Design the upper half of a folding quadcopter arm that carries one motor. Datum: motor axis at ground level, arm open; x outward, y toward the nose, z up, in mm.

- Motor: 20 diameter, seated at z 38.5, four M2 screws on a 12 circle. It gives 2.5 N upward and 0.025 N m. Its three 1.0 leads enter the beam's end at about z 40, within 2 of y 0.
- The arm folds 83° toward the nose, about a vertical axis at (−59.4, −6.8). The frame offers a 7.2 bore from z 45.5 to 47.5. A stop slot round it, up to z 48.3, has radii 3 to 6.9 and is 149.2° wide, centred 203.2° from +x.
- Three leads of up to 1.1 pass through the hinge, out of sight.
- The lower half meets it at z 35.5. Its screw seats are at (0, ±7, 31.5) and (−48.8, −0.5, 35.5); 1.7 thread-forming screws reach 4 past the first two and 5 past the third. Its spring cup, 8.8 across, rises under the hinge to z 39.5.
- It keeps down a 2.0 leg pin at x 5.1, z 29.9, near y ±7.1, and a driver board whose top edge is at x −31, z 40.
- It must survive a 1 m drop in its carton. Dry use; 50,000 a year.

Thrust puts 2.5 N x 60 mm = 150 N mm on the hinge, but knocks will be harder. The arm is a downward-open ABS channel, injection moulded with 1.2 mm walls; closed by its lower half it becomes a box.

The beam is 11 mm wide and its top is at z 45. It drops to z 38.5 at the motor and ends in an arc of 24 mm diameter, which clears the 20 mm motor. This end is open for the motor's leads. Cheeks inside bridge this step, and their tabs locate the lower half. At the root the roof is 2.4 mm thick.

The 7.0 mm trunnion has a 4.6 mm bore, so the leads turn with the hinge and stay hidden. A 66-degree lug beside it works in the 149.2-degree slot and leaves the 83 degrees of travel.

Three bosses take the closing screws. Small keepers end just above the leg pin, and a cross rib ends 0.1 mm above the driver board.

The part in CadQuery (millimetres):

```python
"""Rear right arm."""

from math import acos, atan2, cos, hypot, pi, radians, sin, sqrt, tan
import cadquery as cq

WALL, RIB, DRAFT, PIN_DRAFT = 1.2, 1.0, 1.0, 0.6
PLAY = 0.1
COVE, ROOT_COVE = 0.6, 0.3  # inside corners between walls, and at the roots of ribs and bosses
SHUT_OFF = 3.0  # the lean of an edge along which one half of the mould shuts on the other
BLEND = 0.7
PILOT_D = 1.35
BOSS_D = 3.8
DECK = 45.5
ARM_SEAM, POD_TOP = 35.5, 38.5
HEADING, PIVOT, TOP = 3.2, (-59.4, 6.8), 45.0
BEAM_SCREW = (-48.8, 0.5)
FRONT_BEND, REAR_BEND = (-44, 24.5, 30), (-49.8, 8, -2.5)
BEAM_HALF, POD_R, POD_FLAT, EYE_R, BEAM_END, ROOT_STEP = 5.5, 11.2, 9.5, 7.0, -11.2, -45.5
NECK, MOTOR_BAY = (-13.3, 12.5, -7), 24.0  # the blend from beam to pod; the beam ends in an arc round the motor
POD_SCREW_Y, POD_WELL_TOP, ROOT_ROOF = 7.0, 31.5, 2.4
ESC_X = -31.0
ESC_Z = 33.5
ESC_SIZE = (26.0, 13.0, 1.0)
FOLD = 83
TRUNNION_D = 7.0
WIRE_BORE = 4.6
TRUNNION_TOP = 47.3
LUG_R = 6.75
LUG_ANGLE = 66
LUG_MIDDLE = 160
COLLAR_TOP = 48.3
LEG_PIN = (5.1, 29.9)
LEG_PIN_D = 2.0
KEEPER_Y = 7.1
MOTOR_PCD = 12.0


def joined(arcs):
    """A closed wire through arcs (three points), with straight runs between."""
    edges = []
    for arc, following in zip(arcs, arcs[1:] + arcs[:1]):
        edges.append(cq.Edge.makeThreePointArc(*arc))
        edges.append(cq.Edge.makeLine(arc[-1], following[0]))
    return cq.Wire.assembleEdges(edges)


def belt(circles):
    """The line that runs anticlockwise round circles (x, y, radius); a negative radius is a hollow."""
    def wire(inset):
        rounds, ways, arcs = [(x, y, r - inset) for x, y, r in circles], [], []
        for (x0, y0, r0), (x1, y1, r1) in zip(rounds, rounds[1:] + rounds[:1]):
            ways.append(atan2(y1 - y0, x1 - x0) - acos((r0 - r1) / hypot(x1 - x0, y1 - y0)))
        for k, (x, y, r) in enumerate(rounds):
            sweep = (ways[k] - ways[k - 1]) % (2 * pi) - (2 * pi if r < 0 else 0)
            arcs.append([cq.Vector(x + r * cos(a), y + r * sin(a), 0) for a in (ways[k - 1], ways[k - 1] + sweep / 2, ways[k])])
        return joined(arcs)
    return wire


def rect(x0, y0, x1, y1):
    def wire(inset):
        west, south, east, north = x0 + inset, y0 + inset, x1 - inset, y1 - inset
        return cq.Wire.makePolygon([cq.Vector(x, y, 0) for x, y in ((west, south), (east, south), (east, north), (west, north))], close=True)
    return wire


def oblong(x, y, width, length):
    return rect(x - width / 2, y - length / 2, x + width / 2, y + length / 2)


def disc(x, y, d):
    return lambda inset: cq.Wire.makeCircle(d / 2 - inset, cq.Vector(x, y, 0), cq.Vector(0, 0, 1))


def sector(x, y, r0, r1, middle, angle):
    """A part of a ring about (x, y)."""
    def wire(inset):
        arcs = []
        for r, way in ((r1 - inset, 1), (r0 + inset, -1)):
            half = way * (radians(angle / 2) - inset / r)
            arcs.append([cq.Vector(x + r * cos(radians(middle) + a), y + r * sin(radians(middle) + a), 0) for a in (-half, 0, half)])
        return joined(arcs)
    return wire


def tapered(outline, z0, z1, inset=0.0, draft=DRAFT):
    low = outline(inset).moved(cq.Location(cq.Vector(0, 0, z0)))
    high = outline(inset + abs(z1 - z0) * tan(radians(draft))).moved(cq.Location(cq.Vector(0, 0, z1)))
    return cq.Workplane(obj=cq.Solid.makeLoft([low, high], True))


def screw_boss(body, point, tip, root, depth):
    body = body.union(tapered(disc(*point, BOSS_D), tip, root, draft=-DRAFT))
    return body.cut(tapered(disc(*point, PILOT_D), tip, tip + depth, -0.02, PIN_DRAFT))


def inside_corners(part):
    """The edges along which two faces meet in a sharp hollow."""
    found = []
    for edge in part.Edges():
        faces = edge.ancestors(part, "Face").Faces()
        if len(faces) != 2:
            continue
        spot = edge.positionAt(0.5)
        a, b = (face.normalAt(spot).normalized() for face in faces)
        # a step out of one face and back behind the other stays in the material only at a hollow
        if a.cross(b).Length > 0.5 and part.isInside(spot + (a - b) * 0.01):
            found.append(edge)
    return found


def at_level(z):
    """Picks the edges that lie flat at that height."""
    return lambda edge: all(abs(edge.positionAt(t).z - z) < 0.01 for t in (0, 0.5, 1))


def cove(body, radius, where):
    """Rounds those of the inside corners that the piece has so far that where picks."""
    return body.newObject([edge for edge in inside_corners(body.val()) if where(edge)]).fillet(radius)


def over_pod(inset=0.0):
    beam_end = tapered(rect(BEAM_END + inset, -20, 20, 20), DECK + 1, POD_TOP - inset)
    return beam_end.union(tapered(disc(0, 0, MOTOR_BAY), POD_TOP - inset, DECK + 1, inset, -SHUT_OFF))


def arm_top_body(inset=0.0):
    wide, high = 2.9, 4.4  # the bevel along the front edge
    slope, drop = high / wide, inset * hypot(wide, high) / wide
    x, y, r = NECK
    arm_outline = belt([(0, 0, POD_R), (x, y, r), REAR_BEND, (*PIVOT, EYE_R), FRONT_BEND, (x, -y, r)])
    skin = tapered(arm_outline, ARM_SEAM - inset, TOP - inset, inset)
    if inset == WALL:
        skin = skin.faces(">Z").edges().fillet(COVE)
    skin = skin.intersect(tapered(rect(-90, -30, POD_FLAT, 30), ARM_SEAM - inset, DECK, inset))
    skin = skin.cut(over_pod(inset))
    if not inset:
        skin = (
            skin.edges()
            .filter(at_level(POD_TOP))
            .filter(lambda edge: edge.positionAt(0.5).x > BEAM_END + 0.5)
            .fillet(BLEND)
        )
    edge = TOP - high - drop
    bevel = (
        cq.Workplane("YZ", origin=(-75, 0, 0))
        .polyline([(-BEAM_HALF - 1, edge - slope), (-BEAM_HALF + wide + 2, edge + slope * (wide + 2)), (-BEAM_HALF - 1, 52)])
        .close()
        .extrude(BEAM_END + 1.5 + 75)
    )
    return skin.cut(bevel)


def arm_top():
    inside, ceiling, (x, z) = arm_top_body(WALL / 2), POD_TOP - WALL, LEG_PIN
    top = arm_top_body().cut(arm_top_body(WALL))
    # under its wide bevel
    top = cove(top, COVE, at_level(TOP - WALL))

    # against knocks: a thicker roof at the root, and cheeks across the step whose tabs locate the undercover
    top = top.union(tapered(rect(-80, -20, ROOT_STEP, 20), TOP - ROOT_ROOF, TOP, draft=-DRAFT).intersect(inside))
    top = cove(top, COVE, at_level(TOP - ROOT_ROOF))
    cheek_room = inside.cut(over_pod())
    for s in (1, -1):
        top = top.union(tapered(oblong(BEAM_END - 0.4, s * 4.05, 9, 1.9), ARM_SEAM, TOP, draft=-PIN_DRAFT).intersect(cheek_room))
        top = top.union(tapered(oblong(BEAM_END - 0.4, s * 3.7, 8.6, RIB), ARM_SEAM + 0.2, ARM_SEAM - 2.5, draft=PIN_DRAFT))
    top = cove(top, COVE, lambda edge: edge.positionAt(0.5).x > 0)

    # thrust ring, hollow trunnion and stop lug
    trunnion = (
        cq.Workplane(origin=(*PIVOT, TOP))
        .circle(TRUNNION_D / 2)
        .extrude(TRUNNION_TOP - TOP)
        .faces(">Z")
        .edges()
        .chamfer(0.3)
    )
    top = (
        top.union(tapered(disc(*PIVOT, 2 * LUG_R + 0.1), TOP - 0.3, DECK - 0.3))
        .union(trunnion)
        .union(tapered(sector(*PIVOT, 3.12, LUG_R, LUG_MIDDLE - HEADING + FOLD / 2, LUG_ANGLE), TOP, COLLAR_TOP, draft=PIN_DRAFT))
        .cut(tapered(disc(*PIVOT, WIRE_BORE), TRUNNION_TOP + 0.1, ARM_SEAM, draft=-DRAFT))
    )

    # motor seat, bosses, keepers of the leg's pin and of the driver board
    seat = cq.Workplane(origin=(0, 0, ceiling - 1))
    top = top.cut(seat.rarray(MOTOR_PCD / sqrt(2), MOTOR_PCD / sqrt(2), 2, 2).circle(2.2 / 2).extrude(WALL + 2))
    top = top.cut(seat.circle(5 / 2).extrude(WALL + 2))
    pod_screws = [(0, POD_SCREW_Y), (0, -POD_SCREW_Y)]
    for point in pod_screws:
        top = screw_boss(top, point, POD_WELL_TOP, ceiling + 0.3, ceiling - POD_WELL_TOP)
    top = screw_boss(top, BEAM_SCREW, ARM_SEAM, TOP - 0.5, TOP - WALL - ARM_SEAM)

    def round_a_boss(edge):
        spot = edge.positionAt(0.5)
        return any(abs(hypot(spot.x - u, spot.y - v) - BOSS_D / 2) < 0.2 for u, v in (*pod_screws, BEAM_SCREW))

    top = cove(top, ROOT_COVE, round_a_boss)
    for s in (1, -1):
        top = top.union(tapered(oblong(x - 0.1, s * KEEPER_Y, 1.6, WALL), z + (LEG_PIN_D + PLAY) / 2, ceiling + 0.3, draft=-PIN_DRAFT))
    board_keeper = tapered(oblong(ESC_X, 0, RIB, 2 * BEAM_HALF), ESC_Z + ESC_SIZE[1] / 2 + PLAY, TOP, draft=-PIN_DRAFT)
    return top.union(board_keeper.intersect(inside))


result = arm_top().mirror("XZ")
```
